This rod joins a paint roller's frame to its plastic grip. Take as datum the plane where the frame's two channels meet. Each channel is 8 mm deep with an 8.4 mm hole. Behind them come a 1.6 mm washer and a 6.8 mm high M8 nut, in front an 8 mm high M8 lock nut. The grip's axis crosses the rod's line 48 mm behind the datum, tilted 35 degrees. Along that axis the grip's plastic closes round the rod from 67 to 115 mm beyond the crossing, with room for 18 mm of width. The roller puts 50 N across the frame 88 mm ahead of the datum, or 6.5 N m sideways when only one end is loaded. The grip may be pulled with 300 N and twisted with 5.3 N m, and may neither slip nor turn. Use is daily and wet; 30,000 are made a year.

Bending at the thread decides the material. The M8 root has a section modulus of about 26.5 mm³, so 6.5 N m gives 245 MPa. Drawn C45 wire yields at about 500 and can still be bent cold. The wire is 8 mm thick and zinc plated.

The rolled thread is 42 mm long and starts 17 mm ahead of the datum, so its tip shows 1 mm beyond the lock nut. Some 8.6 mm stays bare behind the rear nut; that is the place to watch for fatigue. The bend has a 40 mm radius and starts 10 mm clear of the thread.

A plain round end would turn in the plastic. The last 18 mm is therefore pinched to 15.7 × 3.2 mm, the same area as the wire, so no metal is cut away. A 6 mm hole through the flat fills with plastic, and together with the shoulders it takes the pull.

CAD program (FreeCAD, mm):

```python
"""Shank. Its origin is the threaded tip, M8 x 1.25."""

from math import radians, tan
import FreeCAD as App
import Part
from FreeCAD import Vector

SHANK_D = 8
SHANK_CHAMFER = 0.8
SHANK_TIP, KNEE, BEND, BEND_R = 17, 48, 35, 40
FLAT_L, FLAT_W, FLAT_T, FLAT_R, FLAT_RUN = 18, 15.7, 3.2, 0.05, 9.6  # the rear end is pinched flat, and keys the grip against twist
EYE_D, EYE_AT = 6, 7  # a hole in the flat, which the grip's plastic fills
GRIP_START = 21
BOSS_Y = 46
SHANK_DEPTH = 48
BORE_END = BOSS_Y + SHANK_DEPTH
SHANK_END = GRIP_START + BORE_END
BEND_TANGENT = BEND_R * tan(radians(BEND / 2))
FRONT_RUN, REAR_RUN = SHANK_TIP + KNEE - BEND_TANGENT, SHANK_END - BEND_TANGENT

X, Y, Z = Vector(1, 0, 0), Vector(0, 1, 0), Vector(0, 0, 1)


def rounded_rect(width, height, radius, z):
    x, y = width / 2 - radius, height / 2 - radius
    corners = [(x, y, 0), (-x, y, 90), (-x, -y, 180), (x, -y, 270)]
    arcs = [
        Part.makeCircle(radius, Vector(cx, cy, z), Z, angle, angle + 90)
        for cx, cy, angle in corners
    ]
    edges = []
    for arc, following in zip(arcs, arcs[1:] + arcs[:1]):
        side = Part.makeLine(arc.Vertexes[-1].Point, following.Vertexes[0].Point)
        edges += [arc, side]
    return Part.Wire(edges)


tip = Part.makeCone(SHANK_D / 2 - SHANK_CHAMFER, SHANK_D / 2, SHANK_CHAMFER, Vector(0, 0, 0), Y)
front = Part.makeCylinder(SHANK_D / 2, FRONT_RUN - SHANK_CHAMFER, Vector(0, SHANK_CHAMFER, 0), Y)
section = Part.Face(Part.Wire(Part.makeCircle(SHANK_D / 2, Vector(0, FRONT_RUN, 0), Y)))
bend = section.revolve(Vector(0, FRONT_RUN, -BEND_R), -X, BEND)

# the rear run's axis, from the knee
rear = App.Placement(Vector(0, SHANK_TIP + KNEE, 0), App.Rotation(X, -90 - BEND))
rod = Part.makeCylinder(SHANK_D / 2, REAR_RUN - FLAT_RUN - FLAT_L, Vector(0, 0, BEND_TANGENT), Z)

root = rounded_rect(FLAT_W, FLAT_T, FLAT_R, SHANK_END - FLAT_L)
flat = Part.Face(root).extrude(Vector(0, 0, FLAT_L))

# the pinch runs out in four flats with round corners
neck = rounded_rect(SHANK_D, SHANK_D, SHANK_D / 2 - FLAT_R, SHANK_END - FLAT_L - FLAT_RUN)
pinch = Part.makeLoft([neck, root], True)

eye = Part.makeCylinder(EYE_D / 2, FLAT_T, Vector(0, -FLAT_T / 2, SHANK_END - EYE_AT), Y)

rear_end = rod.multiFuse([flat, pinch]).cut(eye)
rear_end.Placement = rear

result = tip.multiFuse([front, bend, rear_end])
Part.show(result)
```
